- Fills the space between the end turn of a transformer winding's inner layer and the end of the coil. It insulates there and passes the coil's clamping force to the turns.
- The layer is 8 thick and lies on a tube 72 x 118 outside, corner radius 8. Outside the layer, air ducts at front and rear must stay open.
- The space is 12 high. Both ends of the coil need one.
- At the lower end the layer's one sleeved lead, 11.5 wide, drops out at the front, centred 10 to one side of the middle.
- Four blocks 12 wide press on it, centred 23 either side of the middle at front and rear. In a fault all 2.7 kN of clamping may pass through this winding's two layers: 2,700/(4 × 2) = 340 N from each block here.
- Up to 220 °C; varnished and baked in place.
- Yearly need: 18,000.

This is a spacer that must insulate, carry pressure and let a lead through.

- **Material and process:** narrow plies of aramid paper, wound in with the layer until they are 8 thick. Thin plies follow the tube's corners, where a solid ring would have to be formed to fit. The baked varnish makes them one block, good for 220 °C.
- **Section 8 x 12:** as thick as the layer, so it supports the whole strip and leaves the ducts open, and as high as the space. A block presses on 12 x 8 = 96 mm², so the worst pressure is 340/96 = 3.5 MPa.
- **Opening of 32.5 at the front:** it is centred, and the sleeved lead reaches 10 + 11.5/2 = 15.75 from the middle, which leaves 0.5 beside it. The blocks begin 17 from the middle and the collar at 16.25, so each block still bears over its full width. A wider opening would soon take support from under them.
- **One shape for both ends:** the upper collar has the opening too, though no lead passes there. This saves a second part.

The part in build123d (millimetres):

```python
"""Secondary collar. Collars, each a pack of thin plies, fill the margins and pass the blocks' thrust to the layers. The leads come out between the ends."""

import math
from build123d import *

leg_w = 66
stack = 102
secondary_strip = (10.5, 3.7)
secondary_strands = 2
primary_strip = (4.9, 3.7)
margin = 12
wedge_gap = 6
tube_play, tube_t, tube_r = 1, 2, 6
half_build = 8
duct = 10
side_duct = 8
barrier_t = 1
butt_gap = 1


def grown(outline, by, ends=0):
    """A coil outline (half width, half depth, corner radius) after a further build, drawn out at front and rear by a duct."""
    return outline[0] + by, outline[1] + by + ends, outline[2] + by


tube_in = (leg_w / 2 + tube_play, stack / 2 + wedge_gap, tube_r)
secondary_in = grown(tube_in, tube_t)
secondary_out = grown(secondary_in, 2 * half_build, duct)
barrier_in = grown(secondary_out, side_duct, duct - side_duct)
primary_in = grown(barrier_in, barrier_t)
secondary_mid, primary_mid = (grown(inner, half_build, duct) for inner in (secondary_in, primary_in))
lead_play = 0.5
sleeve_t = 0.5
(h_lead_w, h_lead_t), x_lead_w, x_lead_t = primary_strip, secondary_strip[0], secondary_strands * secondary_strip[1]
lead_x = 10


def bent(plane, points, t, r):
    """The section of a strip of thickness t whose middle line runs through the points, bent to the inside radius r (one for all bends, or a list)."""
    radii = r if isinstance(r, list) else [r] * (len(points) - 2)
    spots = [Vector(*p) for p in points]
    ways = [(b - a).normalized() for a, b in zip(spots, spots[1:])]
    normals = [Vector(-w.Y, w.X) for w in (ways[0], *ways, ways[-1])]
    mitres = [(a + b) * (t / 2 / (1 + a.dot(b))) for a, b in zip(normals, normals[1:])]
    with BuildSketch(plane) as section:
        with BuildLine():
            Polyline(*[p - m for p, m in zip(spots, mitres)], *[p + m for p, m in zip(spots, mitres)][::-1], close=True)
        make_face()
        for spot, mitre, before, after, inside in zip(spots[1:], mitres[1:], ways, ways[1:], radii):
            inward = mitre * math.copysign(1, before.cross(after).Z)
            for corner, radius in ((spot + inward, inside), (spot - inward, inside + t)):
                fillet(section.vertices().sort_by_distance(corner)[0], radius)
    return section.sketch


def butted(inner, t, gap=butt_gap):
    """A strip laid once round a coil outline, its ends that far apart at the front: middle line, thickness and inside radii."""
    x, y, _ = grown(inner, t / 2)
    return [(gap / 2, -y), (x, -y), (x, y), (-x, y), (-x, -y), (-gap / 2, -y)], t, [inner[2]] * 4


secondary_collar_wrap, secondary_outer_collar_wrap = (butted(inner, half_build, x_lead_w + 2 * (lead_x + sleeve_t + lead_play)) for inner in (secondary_in, secondary_mid))
wrap = secondary_collar_wrap
high = margin

with BuildPart() as strip:
    extrude(bent(Plane.XY, *wrap), high, dir=(0, 0, 1))

result = strip.part
```
